The car steers by skidding, so its tyres must grip a smooth floor and also put up with being dragged sideways. Each carries 2.7 N, and up to 1.8 N sideways.

The axle is 32.5 mm above the floor. The rigid plastic rim is 26 mm wide. At each edge it has a seat 52 mm across and 2.2 mm wide; between the seats it rises to a band 53.8 mm across. A flange in the middle, 1.4 mm wide, reaches 59.8 mm across and may support the tread from inside. The deck's edge is 3 mm from the rim's inner edge.

Pupils fit the tyre by hand, without glue, and it must not turn on the rim. It runs indoors on smooth floors and mats. Make 40,000 a year.

Natural rubber grips a smooth floor and stretches by hand, so I mould the tyre in it as one ring, 65 mm across and 26 mm wide.

It is a channel, open toward the rim, with walls of 2.2 mm. That saves rubber, and the tread can give a little before it meets the rim's flange 0.4 mm below. The two side walls end in beads of 50.8 mm bore. On the 52 mm seats they are stretched by 2.4%, which holds them without glue, and the raised band keeps them apart.

Rounded shoulders of 2.6 mm let the edge slide instead of catching when the car turns. Five grooves run round the tread, 0.9 mm deep, so 1.3 mm of rubber remains beneath. Slanted cross grooves, 26 to a row and staggered from row to row, part it into blocks. The tread is undercut for a plain two-part mould, so segments form it and draw outward.

The model, in FreeCAD:

```python
"""Tyre."""

from math import cos, radians, sin, tan
import FreeCAD as App
import Part
from FreeCAD import Vector

SIDES = (1, -1)
WHEEL_D = 65
WHEEL_W = 26
TREAD_PITCHES, TREAD_DEPTH, TREAD_GROOVE, TREAD_SLANT, TREAD_RIBS = 26, 0.9, 1.1, 22, (0, 3.8, 8)
TYRE_WALL = 2.2
TYRE_SHOULDER = 2.6
TYRE_STRETCH = 1.2
RIM_D = 52

r, half, bead = WHEEL_D / 2, WHEEL_W / 2, (RIM_D - TYRE_STRETCH) / 2
rows = list(zip(TREAD_RIBS, TREAD_RIBS[1:] + (half + 1,)))


def rounded_profile(x0, x1, h, radius):
    """Face in the XZ plane from x0 to x1 and -h to h, its corners at x1 rounded."""
    xc, zc = x1 - radius, h - radius
    dx, dz = radius * cos(radians(45)), radius * sin(radians(45))
    a, b = Vector(x0, 0, -h), Vector(x0, 0, h)
    c, d = Vector(xc, 0, h), Vector(x1, 0, zc)
    e, f = Vector(x1, 0, -zc), Vector(xc, 0, -h)
    edges = [
        Part.LineSegment(a, b),
        Part.LineSegment(b, c),
        Part.Arc(c, Vector(xc + dx, 0, zc + dz), d),
        Part.LineSegment(d, e),
        Part.Arc(e, Vector(xc + dx, 0, -zc - dz), f),
        Part.LineSegment(f, a),
    ]
    return Part.Face(Part.Wire([edge.toShape() for edge in edges]))


section = rounded_profile(bead, r, half, TYRE_SHOULDER)
section = section.cut(rounded_profile(bead - 1, r - TYRE_WALL, half - TYRE_WALL, 1.2))
g = TREAD_GROOVE * 0.8 / 2
for z in sorted({s * z for z in TREAD_RIBS for s in SIDES}):
    corners = [
        Vector(r - TREAD_DEPTH, 0, z - g),
        Vector(r - TREAD_DEPTH, 0, z + g),
        Vector(r + TREAD_DEPTH, 0, z + g),
        Vector(r + TREAD_DEPTH, 0, z - g),
    ]
    section = section.cut(Part.Face(Part.makePolygon(corners + corners[:1])))
tyre = section.Faces[0].revolve(Vector(0, 0, 0), Vector(0, 0, 1), 360)

# Staggered cross grooves, slanted toward the middle, part the ribs into blocks
cutters = []
w = TREAD_GROOVE / 2
x = r - TREAD_DEPTH + 0.1
for k, (inner, outer) in enumerate(rows):
    lean = (outer - inner) * tan(radians(TREAD_SLANT)) / 2 * (1 if k < 2 else -0.3)
    for s in SIDES:
        corners = [
            Vector(x, -lean - w, s * inner),
            Vector(x, -lean + w, s * inner),
            Vector(x, lean + w, s * outer),
            Vector(x, lean - w, s * outer),
        ][::s]
        groove = Part.Face(Part.makePolygon(corners + corners[:1]))
        cutter = groove.extrude(Vector(2 * TREAD_DEPTH, 0, 0))
        for i in range(TREAD_PITCHES):
            angle = (i + k / 2 + (s < 0) / 3) * 360 / TREAD_PITCHES
            cutters.append(cutter.rotated(Vector(0, 0, 0), Vector(0, 0, 1), angle))

result = tyre.cut(cutters).removeSplitter()
Part.show(result)
```
